Each side of a robot's upper arm has an open pocket, one with a belt drive and one with cables. One cover design has to close both.
Datum: the elbow axis, in the cover's seat, y toward the elbow's end. The seat follows a taut line round a radius of 76 mm at (0, 0) and of 58 mm at (0, −175), with a soft gasket under it. The arm has M4 threads, 10 mm deep, at (0, 66), (±64, −14), (±52, −129) and (0, −223).
On both centres a pulley stands 11 mm above the seat out to radius 27, and its end screw 15 mm. Customers fix cable clips outside with pairs of M4 screws at (±15, 56), and on each flank at (±49, −79) with (±46, −109).
It gets knocked in use. IP40. 3,000 a year.

Knocks and clip threads call for metal, and 3,000 a year suits a steel die. I cast the cover in A356 with 3 mm walls. It is open toward the rim and its sides have 3 degrees of draft, so it needs no core.

The top is a shallow crown, 20 mm high in the middle. That leaves 17 mm inside, 2 mm over the pulleys' end screws. The edge is rounded, so the arm slides off what it touches.

The six screws pass through solid pillars that stand on the rim, with their heads seated 11.5 mm up. Tightening them squeezes the gasket and doesn't bend the skin. The rim is faced after casting so that it seals.

For the clips I mill flats into the crown, at 19 mm near the elbow and 16 mm on the flanks. Bosses behind them keep the 5 mm threads blind, so a missing clip opens no hole.

CAD program (build123d, mm):

```python
"""Arm cover."""

import math
from collections import namedtuple
from functools import cache
from build123d import *

DRAFT = math.tan(math.radians(1))
STOCK = 1.5
LEAD_IN = 0.5
COVER_WALL = 3
PITCH = {3: 0.5, 4: 0.7, 5: 0.8, 6: 1, 8: 1.25}
CLEARANCE = {3: 3.4, 4: 4.5, 5: 5.5, 6: 6.6, 8: 9}


def grown(circles, by):
    return [(u, v, r + by) for u, v, r in circles]


Belt = namedtuple("Belt", "pitch width driven driver teeth")
BELT = dict(J1=Belt(5, 16, 40, 40, 70), J3=Belt(5, 10, 32, 28, 100), J4=Belt(3, 6, 40, 20, 52), J5=Belt(3, 6, 40, 40, 124), J6=Belt(3, 6, 24, 24, 78))


def pitch_radius(pitch, teeth):
    return pitch * teeth / (2 * math.pi)


def centres(belt):
    """The distance between a belt's pulleys."""
    r1, r2 = pitch_radius(belt.pitch, belt.driven), pitch_radius(belt.pitch, belt.driver)
    runs = belt.pitch * belt.teeth - math.pi * (r1 + r2)
    c = runs / 2
    for _ in range(8):
        a = math.asin((r1 - r2) / c)
        c = (runs - 2 * a * (r1 - r2)) / (2 * math.cos(a))
    return c


FORK_R = 76
FORK_TAIL_R = 58
J3_CENTRES = centres(BELT["J3"])
ARM_COVER = [(0, 0, FORK_R), (0, -J3_CENTRES, FORK_TAIL_R)]  # across and along the cover, from the elbow axis (J3)
ARM_COVER_H, ARM_CROWN_R = 20, 420
ARM_COVER_SCREWS = [(0, 66), (64, -14), (-64, -14), (52, -129), (-52, -129), (0, -223)]
ARM_COVER_PADS = [((-15, 56), (15, 56), 19), ((49, -79), (46, -109), 16), ((-49, -79), (-46, -109), 16)]


class Side(namedtuple("Side", "way level")):
    """A face that looks along `way`, such as "-Y". Its points have the two other coordinates, in the order x, y, z."""

    @property
    def normal(self):
        return Vector(*(float(self.way[0] + "1") * (a == self.way[1]) for a in "XYZ"))

    @property
    def plane(self):
        return dict(X=Plane.YZ.offset(self.level), Y=Plane.XZ.offset(-self.level), Z=Plane.XY.offset(self.level))[self.way[1]]

    def out(self, by):
        return Side(self.way, self.level + float(self.way[0] + "1") * by)

    def at(self, *points):
        return [Plane(self.plane.from_local_coords(p), self.plane.x_dir, self.normal).location for p in points]


Flat = namedtuple("Flat", "side outline rise island", defaults=[STOCK, None])  # a face milled from `rise` above it
Bore = namedtuple("Bore", "side at d depth fit", defaults=[False])  # a fit is held to IT7, and has a lead-in
Drill = namedtuple("Drill", "side points d depth reamed", defaults=[False])
Tap = namedtuple("Tap", "side points m depth fine", defaults=[None])  # `fine` is the pitch, if not coarse
Spot = namedtuple("Spot", "side points d rise")  # a counterbore or spot face, whose floor is `side`
Groove = namedtuple("Groove", "side path width depth")  # round-ended, between two points


def arcs(circles, grow=0):
    """Start, middle and end of each arc of the line that runs taut round the circles."""
    circles = grown(circles, grow)
    normals = [math.atan2(b[1] - a[1], b[0] - a[0]) - math.acos(round((a[2] - b[2]) / math.dist(a[:2], b[:2]), 13)) for a, b in zip(circles, circles[1:] + circles[:1])]
    found = []
    for k, (u, v, r) in enumerate(circles):
        sweep = (normals[k] - normals[k - 1]) % math.tau - math.tau * (r < 0)
        found.append([(u + r * math.cos(normals[k - 1] + f * sweep), v + r * math.sin(normals[k - 1] + f * sweep)) for f in (0, 0.5, 1)])
    return found


def outline(circles, grow=0):
    with BuildSketch() as sketch:
        if len(circles) == 1:
            with Locations(circles[0][:2]):
                Circle(circles[0][2] + grow)
        else:
            corners = arcs(circles, grow)
            with BuildLine():
                for before, corner in zip(corners[-1:] + corners, corners):
                    if math.dist(before[2], corner[0]) > 1e-6:
                        Line(before[2], corner[0])
                    ThreePointArc(*corner)
            make_face()
    return sketch.sketch.face()


def prism(circles, axis, start, end, grow=0, draft=0, edge=0, both_edges=False):
    """An outline drawn along an axis. It has its size at `end`, is wider by the draft at `start`, and `edge` rounds the end."""
    first, last = Side("+" + axis, start), Side("+" + axis, end)
    way = first.normal * math.copysign(1, end - start)
    with BuildPart() as body:
        if draft:
            loft([first.plane * outline(circles, grow + draft * abs(end - start)), last.plane * outline(circles, grow)], ruled=True)
        else:
            extrude(first.plane * outline(circles, grow), abs(end - start), dir=way)
        if edge:
            rims = body.edges().group_by(Axis((0, 0, 0), way))
            fillet(rims[-1] + rims[0] if both_edges else rims[-1], edge)
    return body.part


def turned(profile, corner=0):
    """A profile (r, z) revolved about z."""
    with BuildPart() as body:
        with BuildSketch(Plane.XZ) as section:
            Polygon(*profile, align=None)
            if corner:
                fillet([v for v in section.vertices() if v.X > 0], corner)
        revolve(axis=Axis.Z)
    return body.part


def tap_drill(cut):
    """Diameter and full depth of the hole under a thread."""
    pitch = cut.fine or PITCH[cut.m]
    return round(cut.m - pitch + 0.01, 1), cut.depth + 2 * pitch


def drill_point(d):
    return d / 2 * math.tan(math.radians(20))


def slot(path, width):
    return outline([(*end, width / 2) for end in path])


def cutters(cut):
    """The room that a machined feature takes."""
    if isinstance(cut, Groove):
        with BuildPart() as track:
            extrude(cut.side.plane * slot(cut.path, cut.width), cut.depth, dir=-cut.side.normal)
        return [track.part]
    if isinstance(cut, Flat):
        face = outline(cut.outline) - outline(cut.island) if cut.island else outline(cut.outline)
        with BuildPart() as flat:
            extrude(cut.side.plane * face, cut.rise + 0.5, dir=cut.side.normal)
        return [flat.part]
    if isinstance(cut, Bore):
        r, lead = cut.d / 2, LEAD_IN * cut.fit
        profile = [(0, -cut.depth), (r, -cut.depth), *([(r, -lead)] if lead else []), (r + lead, 0), (0, 0)]
    elif isinstance(cut, Spot):
        profile = [(0, 0), (cut.d / 2, 0), (cut.d / 2, cut.rise), (0, cut.rise)]
    elif isinstance(cut, Drill):
        profile = [(0, -cut.depth - drill_point(cut.d)), (cut.d / 2, -cut.depth), (cut.d / 2, 1), (0, 1)]
    else:
        d, depth = tap_drill(cut)
        profile = [(0, -depth - drill_point(d)), (d / 2, -depth), (d / 2, -cut.depth), (cut.m / 2, -cut.depth), (cut.m / 2, 1), (0, 1)]
    hole = turned(profile)
    return [at * hole for at in cut.side.at(*([cut.at] if isinstance(cut, Bore) else cut.points))]


def machine(cuts):
    """Takes faces, bores and holes, in this order, off the piece that is being built."""
    for kinds in (Flat, Bore, (Spot, Groove), (Drill, Tap)):
        if rooms := [room for cut in cuts if isinstance(cut, kinds) for room in cutters(cut)]:
            add(rooms, mode=Mode.SUBTRACT)


def arm_dome(inset):
    with BuildPart() as dome:
        add(prism(ARM_COVER, "Z", -STOCK - inset, 30, grow=-inset - 1.5, draft=3 * DRAFT))
        add(prism([(0, ARM_COVER_H - ARM_CROWN_R, ARM_CROWN_R - inset)], "Y", -300, 150), mode=Mode.INTERSECT)
        fillet([e for e in dome.edges() if e.bounding_box().min.Z > 1], 5 - inset)
    return dome.part


@cache
def arm_cover_rooms():
    with BuildPart() as room:
        add(arm_dome(COVER_WALL))
        for x, y in ARM_COVER_SCREWS:
            add(prism([(x, y, 7), (1.2 * x, y if x else y + math.copysign(12, y), 7)], "Z", 22, -STOCK, draft=3 * DRAFT), mode=Mode.SUBTRACT)
        for a, b, level in ARM_COVER_PADS:
            add(prism([(*a, 6), (*b, 6)], "Z", 22, level - 4, draft=10 * DRAFT), mode=Mode.SUBTRACT)
            for at in (a, b):  # bosses keep the threads blind
                add(prism([(*at, 4)], "Z", level - 3, level - 8.5, draft=10 * DRAFT), mode=Mode.SUBTRACT)
    return [room.part]


ARM_COVER_SEAT, ARM_COVER_SPOT, ARM_COVER_PAD_R = 11.5, 9, 5
ARM_COVER_CUTS = [
    Flat(Side("-Z", 0), [(x, y, r + 4) for x, y, r in ARM_COVER]),
    *[Flat(Side("+Z", level), [(*a, ARM_COVER_PAD_R), (*b, ARM_COVER_PAD_R)], 2) for a, b, level in ARM_COVER_PADS],  # seats for the user's cable clips
    *[Tap(Side("+Z", level), [a, b], 4, 5) for a, b, level in ARM_COVER_PADS],
    Spot(Side("+Z", ARM_COVER_SEAT), ARM_COVER_SCREWS, ARM_COVER_SPOT, 9),
    Drill(Side("-Z", 0), ARM_COVER_SCREWS, CLEARANCE[4], ARM_COVER_SEAT + 0.5)]
outside = arm_dome(0)
rooms = arm_cover_rooms()
cuts = ARM_COVER_CUTS

with BuildPart() as piece:
    add(outside)
    for room in rooms:
        add(room, mode=Mode.SUBTRACT)
    machine(cuts)

result = piece.part
```
